Please design the toothed bar that pushes a window open. It slides in plastic guides, which will be moulded to your section, and a pinion drives it from above.

All lengths are from the tip.
- Pinion: module 1, 20 degrees, 11 mm wide. Its axis travels between 63 and 423 mm, and its teeth reach 5 mm further each way.
- Tip: takes the sash's M6 eye bolt.
- Tail: ends at 480 mm. A plastic carrier covers the last 15 mm and is held by an M5 x 12 screw through a 4 mm web.

The load is 650 N, push or pull, and 1,800 N in a jam. Treat the bar as pinned at both ends. The front part stands in the weather when the window is open. Quantity: 4,000 a year.

Buckling settles the section. A 10 mm square bar keeps 10 x 7.75 mm below module 1 teeth, so I = 388 mm⁴ and it buckles at about 3,500 N over 480 mm. An 8 mm bar would go at 1,140 N, below the jam load.

Bright C45 bar comes in this square, so it is only sawn, tapped and toothed. The teeth are induction hardened, then the bar is zinc plated and baked.

Full gaps run from 54 to 453 mm, which covers the pinion's 58 to 428 mm with margin at both ends. Toward the tip three shallower gaps follow, 1.5, 1.0 and 0.5 mm deep. The rest of the tip stays plain.

The M6 thread is 16 mm deep. The M5 thread is 10 mm deep, for the 8 mm of screw that pass the web. A 0.7 mm chamfer leads the tip into its guides.

The part in CadQuery (millimetres):

```python
"""Rack. The tip is at z = 0."""

from math import pi, radians, tan
import cadquery as cq

RACK = 10
RACK_PLAIN = 54
RACK_L, RACK_GAPS = 480, 128
RACK_CORNER, RACK_LEAD_IN = 0.5, 0.7
RACK_RUN_OUT = (1.5, 1.0, 0.5)  # depths of the last gaps toward the tip
EYE_THREAD, EYE_DEEP = 6, 16  # ISO M6, for the window's eye bolt
TAIL_THREAD, TAIL_DEEP = 5, 10
MODULE = 1
PRESSURE_ANGLE = 20
BACKLASH = 0.06
RACK_PITCH = pi * MODULE


def half_section(points):
    """What lies between an outline of (radius, z) and the axis."""
    return cq.Workplane("XZ").polyline([(0, points[0][1]), *points, (0, points[-1][1])]).close()


def tube_face(x):
    """A plane along the rack at the given x, seen from -X: its x runs toward the tip, its y up."""
    return cq.Plane(origin=(x, 0, 0), xDir=(0, 0, 1), normal=(-1, 0, 0))


flank, half = tan(radians(PRESSURE_ANGLE)), (RACK_PITCH / 2 + BACKLASH) / 2
top, bottom = half + (MODULE + 0.1) * flank, half - 1.25 * MODULE * flank
gaps = [
    (-RACK_PLAIN - k * RACK_PITCH + x, RACK / 2 - deep)
    for k in range(RACK_GAPS)
    for x, deep in ((top, -0.1), (bottom, 2.25 * MODULE), (-bottom, 2.25 * MODULE), (-top, -0.1))
]
for k, deep in enumerate(RACK_RUN_OUT, 1):
    gaps += [
        (-RACK_PLAIN + k * RACK_PITCH + side * (deep + 0.1) * tan(pi / 6), RACK / 2 + (0.1 if side else -deep))
        for side in (-1, 0, 1)
    ]

rounded = cq.Workplane("XY").rect(RACK, RACK).extrude(-RACK_L).edges("|Z").fillet(RACK_CORNER)
teeth = (
    cq.Workplane(tube_face(RACK))
    .polyline([*sorted(gaps), (0, RACK), (-RACK_L, RACK)])
    .close()
    .extrude(2 * RACK)
)
rack = (
    cq.Workplane("XY")
    .rect(RACK, RACK)
    .extrude(-RACK_L)
    .faces(">Z")
    .edges()
    .chamfer(RACK_LEAD_IN)
    .intersect(rounded)
    .cut(teeth)
)
for end, way, d, core, deep in ((0, -1, EYE_THREAD, 5, EYE_DEEP), (-RACK_L, 1, TAIL_THREAD, 4.2, TAIL_DEEP)):
    hole = [(d / 2 + 0.5, 0), (d / 2, 0.5), (d / 2, deep), (core / 2, deep), (core / 2, deep + 3)]
    rack = rack.cut(half_section([(r, end + way * z) for r, z in hole]).revolve(360, (0, 0, 0), (0, 1, 0)))

result = rack
```
